The formed ABS shell of a robot's tower is 4 mm thick and has no flange. Small anchors inside its flanks have to give the screws of the rear panels and of some metal tabs something to bite in.

Requirements, measured from the point where the screw enters the anchor:
- The M5 screw reaches 7 mm in, square to the panel. It is undone at each service.
- The flank's inner face is 15.8 mm to the side at that point and closes in by 3° with depth.
- Left and right flanks mirror each other; one part for both is wanted.
- Two of the anchors also rest on level ledges 15 mm below the screw.
- One anchor may have to hold the whole 3 kg shell, 30 N, while the other screws are out.
- No screw or mark may show outside.
- 1,200 a year.

Nothing may show outside, so the anchor is bonded to the flank. ABS is the choice because one cement dissolves both faces and joins them as one material. Square bar sawn to length needs no tool.

The block is 30 mm in all directions. Its bonded face of about 900 mm² sees 30 N, or 0.03 MPa in shear. The screw stands 15 mm off that face, so the load also bends the joint: 450 N·mm on a section modulus of 4,500 mm³ adds 0.1 MPa at the edges. It also enters at the face's rear edge, 15 mm from the middle, so the load twists the joint by another 450 N·mm, which adds up to 0.08 MPa of shear. All three are small for cemented ABS. The height of 30 also puts the underside 15 mm below the screw, on the ledge. The outer end is mitred by 3°, so it lies flat on the leaning flank and the screw still enters square.

The hole sits at mid-height and the block is the same above and below it. Turned over, it fits the other flank.

Plastic threads would wear out with repeated service, so the hole takes a brass M5 insert, melted in. The hole is 6.4 mm wide, the size that common M5 inserts are made for. One of 6 mm would be 0.4 mm too tight: their lead would not enter to keep them straight. An insert 8 mm long takes the screw's whole 7 mm.

The part in FreeCAD (millimetres):

```python
"""Shell block. Its outer end, toward +x, is mitred to the flank's draft.

The origin is the block's middle; the screw enters at y = 15 and runs toward -y.
"""

import math
import FreeCAD as App
import Part
from FreeCAD import Vector

SIDE_DRAFT = 3
BLOCK = 30
INSERT_D = 6.4  # hole for an M5 heat-set insert, whose lead must enter
BACKWARD = Vector(0, 1, 0)


def tan(degrees):
    return math.tan(math.radians(degrees))


def bore(d, depth, point, way):
    """A hole down from the point, in a face that looks that way."""
    return Part.makeCylinder(d / 2, depth, point, way * -1)


mitre = BLOCK / 2 * tan(SIDE_DRAFT)
profile = Part.makePolygon([
    Vector(-BLOCK / 2, -BLOCK / 2, -BLOCK / 2),
    Vector(BLOCK / 2 - mitre, -BLOCK / 2, -BLOCK / 2),
    Vector(BLOCK / 2 + mitre, BLOCK / 2, -BLOCK / 2),
    Vector(-BLOCK / 2, BLOCK / 2, -BLOCK / 2),
    Vector(-BLOCK / 2, -BLOCK / 2, -BLOCK / 2),
])
block = Part.Face(profile).extrude(Vector(0, 0, BLOCK))
block = block.cut(bore(INSERT_D, BLOCK, Vector(0, BLOCK / 2, 0), BACKWARD))

result = block
Part.show(result)
```
